- Middle step of a servo's gear train: 4:1 in and 4:1 out. Datum: the face of the lower seat.
- Lower seat: plastic, 1.5 mm hole, 1.55 mm deep and open below, where another pinion turns 1.85 mm under the datum.
- Upper seat: brass bush, 2.0 mm bore, from 7.85 to 9.55 mm.
- Driver: steel pinion, 12 teeth, module 0.3, shift +0.4, axis 9 mm away, teeth up to 1.5 mm.
- Driven: steel wheel on that same axis, 48 teeth, module 0.3, shift −0.4, from 5.15 to 7.65 mm.
- Between them on that axis, a 6.3 mm pinion begins at 1.55 mm.
- Passes on 0.14 N m at stall, 79 N at the tooth; 840 rpm unloaded; greased.
- Yearly need: 30,000.

The ratios and the 9 mm centres give a wheel of 48 teeth and a pinion of 12. The wheel is 14.75 mm across, so it would hit the 6.3 mm pinion beside it. It must therefore stay low, and is 1.2 mm thick, with its top 0.3 mm below that pinion.

A plain hub, 4.4 mm across, lifts the small teeth to the driven wheel. They are 2.8 mm long for a 2.5 mm face.

Flank pressure there is estimated at 1,400 MPa at stall, which calls for hardened steel. Wheel, hub, pinion and both spindles are one metal injection moulding in 16MnCr5, case-hardened, so no joint has to carry the torque.

The spindles are 1.45 mm below and 1.98 mm above, the thicker one where most of the 79 N goes. Both are ground in one holding, so they share an axis.

The part in CadQuery (millimetres):

```python
"""Second gear. Wheel, tall hub and pinion, between two spindles.
The part's z = 0 is the wheel's lower face, 0.05 above the brief's datum.
GEARS_TOP, SPINDLE_TOP and the names in _Z are heights in the servo, where that datum lies at 8.05."""

import math
import cadquery as cq


class Gear:
    def __init__(self, module, teeth, shift, tip):
        self.module, self.teeth, self.shift, self.tip = module, teeth, shift, tip


LEAD = 0.3                          # lead-in chamfers
PRESSURE_ANGLE, BACKLASH, SHIFT = 20, 0.02, 0.4  # each gear's share: a mesh bears centres 0.055 too close
PINION_2 = Gear(0.3, 12, SHIFT, 4.4)
WHEEL_2 = Gear(0.3, 48, -SHIFT, 14.75)
GEAR_EDGE = 0.15
MESH_GAP = 0.3
WHEEL_2_W = 1.2
WHEEL_3_W = 2.5
WHEEL_2_Z = 8.1
WHEEL_3_Z = 13.2
GEARS_TOP = WHEEL_3_Z + WHEEL_3_W
PINION_2_Z = WHEEL_3_Z - MESH_GAP
BUSH_BORE = 2
HOOD_SEAT = 1.5
SPINDLE_FOOT_D, SPINDLE_TIP_D = HOOD_SEAT - 0.05, BUSH_BORE - 0.02
SPINDLE_Z = 6.45
SPINDLE_TOP = 17.3


def polar(r, degrees):
    return r * math.cos(math.radians(degrees)), r * math.sin(math.radians(degrees))


def turned(points):
    """A turned shape from (diameter, z) points, revolved about z."""
    return cq.Workplane("XZ").polyline([(d / 2, z) for d, z in points]).close().revolve(360, (0, 0, 0), (0, 1, 0))


def tooth_gaps(gear, z, width):
    """The gaps between involute teeth, with rounded roots; a tooth lies on +x."""
    m, angle = gear.module, math.radians(PRESSURE_ANGLE)
    pitch = m * gear.teeth / 2
    base, root, out = pitch * math.cos(angle), pitch - m * (1.25 - gear.shift), gear.tip / 2 + 0.02
    start = max(base, root + m / 4)

    def involute(r):
        return math.sqrt((r / base) ** 2 - 1) - math.acos(base / r)

    def half_gap(r):
        tooth = (m * (math.pi / 2 + 2 * gear.shift * math.tan(angle)) - BACKLASH) / (2 * pitch) + involute(pitch) - involute(r)
        return 180 / gear.teeth - math.degrees(tooth)

    radii = [start + (out - start) * part for part in (0, 0.2, 0.55, 1)]
    foot = half_gap(start) * 0.6
    upper = [polar(r, half_gap(r)) for r in radii]
    lower = [polar(r, -half_gap(r)) for r in reversed(radii)]
    gap = (
        cq.Workplane("XY", origin=(0, 0, z))
        .moveTo(*upper[0])
        .spline(upper[1:], includeCurrent=True)
        .lineTo(out + m, 0)
        .lineTo(*lower[0])
        .spline(lower[1:], includeCurrent=True)
        .spline([polar(root + m / 20, -foot), (root, 0), polar(root + m / 20, foot), upper[0]], includeCurrent=True)
        .close()
        .extrude(width)
        .val()
    )
    return (
        cq.Workplane("XY")
        .polarArray(0, 180 / gear.teeth, 360, gear.teeth)
        .eachpoint(lambda loc: gap.moved(loc))
    )


def plain_profile(d, length, c=GEAR_EDGE):
    return [(d - 2 * c, 0), (d, c), (d, length - c), (d - 2 * c, length)]


GEAR_2_L = GEARS_TOP - WHEEL_2_Z
SPINDLE_FROM, SPINDLE_TO = SPINDLE_Z - WHEEL_2_Z, SPINDLE_TOP - WHEEL_2_Z

result = (
    turned([(0, SPINDLE_FROM), (SPINDLE_FOOT_D - LEAD, SPINDLE_FROM), (SPINDLE_FOOT_D, SPINDLE_FROM + LEAD), (SPINDLE_FOOT_D, 0),
            (WHEEL_2.tip, 0), (WHEEL_2.tip, WHEEL_2_W), (PINION_2.tip + LEAD, WHEEL_2_W), (PINION_2.tip, WHEEL_2_W + LEAD),
            *plain_profile(PINION_2.tip, GEAR_2_L)[2:], (SPINDLE_TIP_D, GEAR_2_L), (SPINDLE_TIP_D, SPINDLE_TO - LEAD),
            (SPINDLE_TIP_D - 2 * LEAD, SPINDLE_TO), (0, SPINDLE_TO)])
    .cut(tooth_gaps(WHEEL_2, 0, WHEEL_2_W))
    .cut(tooth_gaps(PINION_2, PINION_2_Z - WHEEL_2_Z, GEARS_TOP - PINION_2_Z))
)
```
